- Keeps a 600 g battery pack from rattling in its bay when the mower jolts over roots; allow for 3 g upward.
- The pack's flat top measures 44 × 100 mm. The bay's flat ceiling is 3 mm above it.
- A connector of about 15 mm diameter passes between them halfway along the 100 mm length, 10 mm off centre across the 44 mm width. Keep clear of it: one piece goes on each side.
- The pack slides in from below and is changed in service, so the piece has to stay on the ceiling.
- Dry inside, warm in summer.
- 100,000 a year, two per mower.

A gap of 3 mm with moulding scatter at both faces calls for something soft, so I use self-adhesive foam, 4 mm thick. Fitted, it is squeezed by 1 mm, a quarter of its thickness, and still presses if the gap grows by half a millimetre.

Each pad is 28 × 34 mm. Centred 29 mm from the pack's middle, it covers the length from 12 to 46 mm: clear of the connector, and inside the pack's end at 50. At 3 g the pack pushes with 0.6 × 9.81 × 3 = 18 N. Over two pads, about 1,890 mm², that is 9 kPa, which suits a soft foam.

The outline is a plain rectangle, cut from sheet with a steel-rule die. Corners of 3 mm radius don't lift as easily as sharp ones when the pack slides in.

The part in FreeCAD (millimetres):

```python
"""Battery pad."""

import FreeCAD as App
import Part
from FreeCAD import Vector

BATTERY_PAD = (28, 34, 4)

length, width, height = BATTERY_PAD
foam = Part.makeBox(length, width, height, Vector(-length / 2, -width / 2, 0))
corners = [e for e in foam.Edges if e.BoundBox.ZLength > height / 2]
foam = foam.makeFillet(3, corners)

result = foam
Part.show(result)
```
